- Part of a robot joint's safety brake. When power fails, a 4 mm steel pin drops beside the motor shaft and must catch this wheel.
- Datum: the shaft's axis. The pin's centre is at 25.5 mm radius; it drops 2.5 mm, starting 0.5 mm above the wheel.
- The wheel runs on a 23.93 mm sleeve, between two friction rings, 24.2 mm inside and 30 mm outside. It slips there at up to 1.13 N m, so that the stop is not dead.
- The shaft may turn at 3,000 rpm when the pin drops. Behind it is a gear of 120 to 1; the joint should move under 1° before it is caught.
- Motor leads stand at 27.6 mm radius.
- 8,000 a year.

Catching a pin at 3,000 rpm means blows on small edges, so the wheel is hardened C45. It is flat: laser-cut from 2 mm sheet, with only the 24 mm bore machined. Two millimetres is also what the dropped pin covers.

The number of teeth is a bargain. Four leave a free gap of 67°, which gives the pin 3.7 ms to fall in. Eight would leave 22° and 1.2 ms, and the pin would more often skip over the tips. A pin that lands on top of a tooth catches only the next one, up to 90° later. That is 90/120 = 0.75° at the joint, which the brief allows.

The disc is 46 mm across and clears the dropped pin by 0.5 mm. The teeth are 6 mm wide and reach 27 mm radius, past the pin's centre, so the pin meets a flank and is not wedged outward. They stay 0.6 mm clear of the leads. At the slip torque the pin's force is only 1.13/0.0255 = 44 N. The first blow is far harder, for the linings do not soften the stop of the wheel itself. Its 20 g hold 0.36 J at 3,000 rpm; if tooth and pin together give by 0.1 mm, that is 0.36/0.0001 = 3,600 N on average. Neither is proven for this yet: the pin must be dropped at full speed, again and again, and both checked for cracks before the wheel is released.

The model, in FreeCAD:

```python
"""Large brake wheel. A hardened star that the lock pin catches. It slips between two linings, at 1.13 N m on axis 2 and 0.78 on the other large axes; behind the gear, that is 136 and 93 N m at the joint."""

import FreeCAD as App
import Part
from FreeCAD import Vector

# axes 1, 3 and 4
upper_bearing = (20, 32, 7)
pin_r = 25.5

WHEEL_T = 2
LOCK_PIN_R = 2
LOCK_TEETH, TOOTH_REACH = 4, 1.5
brake_seat_r = upper_bearing[0] / 2 + 0.5
wheel_seat_r = brake_seat_r + 1.5

wheel = Part.makeCylinder(pin_r - LOCK_PIN_R - 0.5, WHEEL_T)

tooth = Part.makeBox(6, 6, WHEEL_T, Vector(pin_r + TOOTH_REACH - 6, -3, 0))
corners = [e for e in tooth.Edges if abs(e.CenterOfMass.z - WHEEL_T / 2) < 1e-6]
tooth = tooth.makeFillet(0.8, corners)
teeth = [tooth.rotated(Vector(0, 0, 0), Vector(0, 0, 1), i * 360 / LOCK_TEETH) for i in range(LOCK_TEETH)]

wheel = wheel.multiFuse(teeth)
wheel = wheel.cut(Part.makeCylinder(wheel_seat_r, WHEEL_T + 2, Vector(0, 0, -1)))

result = wheel.removeSplitter()
Part.show(result)
```
